Operators in cleanroom gloves set the output power of an RF generator with this knob, in small steps between two fingers or in fast turns with one fingertip.

- It sits on an encoder shaft that turns without end, with 24 detents a turn. The shaft is 6 mm across and stands 12 mm out of the front panel. A flat 1.5 mm from its axis runs along that whole length.
- It must not rattle or slip on the shaft, and must not rub on the panel.
- Room round the axis: the bevel of a display window begins 23.5 mm above it, and keys that stand 1 mm proud begin 28 mm to either side.
- Room air is 5 to 40 °C; cleaning is with isopropanol.
- 600 a year.

Gloves need a large grip, so the knob is 38 mm across, which leaves 4.5 mm to the window's bevel. It is 13 mm high. A dimple 1.4 mm deep, 12 mm off the axis, takes a fingertip for fast turning.

It is moulded in ABS, because moulding forms the D-shaped socket and its grip in one shot. The socket is a little wider than the shaft, and five crush ribs reach 0.15 mm into the shaft's outline. They deform as the knob is pushed on and take up the tolerances of both parts. One rib bears on the flat and presses the shaft against the others. The ribs start 1 mm inside the mouth, so the shaft finds its way first.

The shaft's end stops against the roof, which holds the skirt 1.5 mm off the panel. The skirt is about 2 mm thick and the top 2.5 mm, thinning to 1.1 mm under the dimple. Skirt, hub and socket are tapered to leave the mould.

CAD program (FreeCAD, mm):

```python
"""Knob. z = 0 is the skirt's rim, 1.5 mm in front of the panel; +z points to the operator."""

import math

import FreeCAD as App
import Part
from FreeCAD import Vector

KNOB_D = 38
KNOB_H = 13
KNOB_WALL = 2.5
DIMPLE_BALL, DIMPLE_DEPTH, DIMPLE_R, DIMPLE_ANGLE = 7, 1.4, 12, 125
SHAFT_D, SHAFT_FLAT, HUB_L = 6, 1.5, 9  # encoder shaft and the hub on it
HUB_PLAY, RIB_D, RIB_BITE = 0.08, 1, 0.15  # the hub's socket grips by crush ribs


def crush_ribs(length, z, reaches):
    """Ribs evenly round a socket; reaches: how far the shaft's surface lies from the axis at each."""
    return [Part.makeCylinder(RIB_D / 2, length, Vector(reach - RIB_BITE + RIB_D / 2, 0, z))
            .rotated(Vector(0, 0, 0), Vector(0, 0, 1), 360 * k / len(reaches))
            for k, reach in enumerate(reaches)]


hollow = KNOB_H - KNOB_WALL
hub_z = hollow - HUB_L

part = Part.makeCone(KNOB_D / 2, KNOB_D / 2 - 0.5, KNOB_H)
part = part.makeFillet(0.6, [e for e in part.Edges if e.CenterOfMass.z > KNOB_H - 0.01])

angle = math.radians(DIMPLE_ANGLE)
dimple = Vector(DIMPLE_R * math.cos(angle), DIMPLE_R * math.sin(angle), KNOB_H + DIMPLE_BALL - DIMPLE_DEPTH)
part = part.cut(Part.makeSphere(DIMPLE_BALL, dimple, Vector(0, 1, 0)))

part = part.cut(Part.makeCone(KNOB_D / 2 - 2, KNOB_D / 2 - KNOB_WALL, hollow))
part = part.fuse(Part.makeCone(4.8, 5, HUB_L, Vector(0, 0, hub_z))).removeSplitter()

# D bore for the flatted shaft
bore_r = SHAFT_D / 2 + 2 * HUB_PLAY
flat = SHAFT_FLAT + 2 * HUB_PLAY
draft = HUB_L * math.tan(math.radians(0.6))
bore = Part.makeCone(bore_r, bore_r - draft, HUB_L, Vector(0, 0, hub_z))
profile = Part.makePolygon([
    Vector(-SHAFT_D, -SHAFT_D, hub_z),
    Vector(flat, -SHAFT_D, hub_z),
    Vector(flat - draft, -SHAFT_D, hollow),
    Vector(-SHAFT_D, -SHAFT_D, hollow),
    Vector(-SHAFT_D, -SHAFT_D, hub_z),
])
bore = bore.common(Part.Face(profile).extrude(Vector(0, 2 * SHAFT_D, 0)))
part = part.cut(bore)

part = part.fuse(crush_ribs(HUB_L - 1, hub_z + 1, [SHAFT_FLAT] + [SHAFT_D / 2] * 4))

result = part.removeSplitter()
Part.show(result)
```
